I need the joint between a drone's tubular leg and its skid.

Measure along the leg from the skid's axis. The leg's lower end is at 27 mm; there it is 27 mm outside with a 25 mm bore. The skid fitting is a 29.5 mm round body with a 20 mm seat drilled in along the leg's line. The seat ends 6.3 mm beyond the skid's axis. The leg leans 15° from square to the skid. A 4 mm pin crosses the seat at the skid's axis.

In a hard landing each leg takes 800 N. If the skid's front tip touches first, that force acts 170 mm ahead of the leg. The joint should come through that unbent. In a worse landing it may bend, but mustn't come apart.

It stands in wet grass. Numbers: 100 a year.

Bending decides this part: 800 x 170 = 136,000 N mm arrives where it leaves the skid fitting. The seat allows a stub of 19.9 mm. Left solid, that has a section modulus of 774 mm³ and sees 176 MPa, under the yield of 6061-T6 at about 275.

So I turn it from 6061 bar. The stub ends 6 mm past the skid's axis, 0.3 short of the seat's bottom. It is glued, and a 4.1 mm cross hole takes the pin, which still holds if the glue fails.

Upward, a plug 24.8 mm across and 35 mm long is bonded into the leg, with 0.1 mm for glue and about 2,700 mm² of bond. It is bored to 20 mm, because there the leg's wall shares the load and a solid plug would only add weight.

This end has no pin. With glue alone, a crack in the worse landing would let the leg slide off the plug. So the plug's wall has two 3.3 mm holes, 45 mm from the skid's axis, for 3.2 mm stainless blind rivets: one on the leg's left and one on its right, where this bending hardly strains the wall. I ask the leg's designer for the same two holes, 18 mm from the leg's lower end. The rivets are set while the glue is wet, which helps to keep water from between steel and aluminium.

Between stub and plug is a collar, 27 mm across like the leg and 7 mm high. Despite the 15° lean it clears the skid fitting by 1 mm. A 1.5 mm cone eases the step to the stub.

CAD program (FreeCAD, mm):

```python
"""Leg ferrule."""

import math
import FreeCAD as App
import Part
from FreeCAD import Vector

DOWN = Vector(0, 0, -1)
MINUS_X = Vector(-1, 0, 0)
LEAD_IN = 0.5
GLUE_GAP = 0.1
LEG_Z = 27
LEG_BORE = 25
FERRULE_D, FERRULE_H, FERRULE_PLUG, FERRULE_STUB, FERRULE_SUNK, FERRULE_BLEND = 27, 7, 35, 20, 6, 1.5
RIVET_HOLE, RIVET_Z = 3.3, 45  # for two 3.2 mm blind rivets, which hold the leg if its glue fails


def turned(profile):
    """Revolves (radius, z) corners about z."""
    points = [Vector(r, 0, z) for r, z in profile]
    face = Part.Face(Part.makePolygon(points + points[:1]))
    return face.revolve(Vector(0, 0, 0), Vector(0, 0, 1), 360)


def bore(at, along, d, depth, blind=False):
    """The tool for a hole; a blind one ends in the drill's point."""
    tool = Part.makeCylinder(d / 2, depth, at, along)
    if blind:
        point = Part.makeCone(d / 2, 0, d / 2 / math.tan(math.radians(59)), at + along * depth, along)
        tool = tool.fuse(point).removeSplitter()
    return tool


FERRULE_Z, FERRULE_PLUG_R, FERRULE_STUB_R, FERRULE_BORE = LEG_Z - FERRULE_H, LEG_BORE / 2 - GLUE_GAP, (FERRULE_STUB - GLUE_GAP) / 2, 20
FERRULE = [(FERRULE_STUB_R - LEAD_IN, -FERRULE_SUNK), (FERRULE_STUB_R, LEAD_IN - FERRULE_SUNK), (FERRULE_STUB_R, FERRULE_Z - FERRULE_BLEND), (FERRULE_STUB_R + FERRULE_BLEND, FERRULE_Z),
           (FERRULE_D / 2, FERRULE_Z), (FERRULE_D / 2, LEG_Z), (FERRULE_PLUG_R, LEG_Z), (FERRULE_PLUG_R, LEG_Z + FERRULE_PLUG - LEAD_IN), (FERRULE_PLUG_R - LEAD_IN, LEG_Z + FERRULE_PLUG)]
FERRULE_HOLLOW = bore(Vector(0, 0, LEG_Z + FERRULE_PLUG), DOWN, FERRULE_BORE, FERRULE_PLUG - 6, True)
FERRULE_CROSS = bore(Vector(FERRULE_STUB / 2, 0, 0), MINUS_X, 4 + GLUE_GAP, FERRULE_STUB)
FERRULE_RIVETS = bore(Vector(LEG_BORE / 2, 0, RIVET_Z), MINUS_X, RIVET_HOLE, LEG_BORE)  # through both sides of the plug; the leg needs the same holes

ferrule = turned([(0, FERRULE[0][1]), *FERRULE, (0, FERRULE[-1][1])])
for tool in (FERRULE_HOLLOW, FERRULE_CROSS, FERRULE_RIVETS):
    ferrule = ferrule.cut(tool)

result = ferrule
Part.show(result)
```
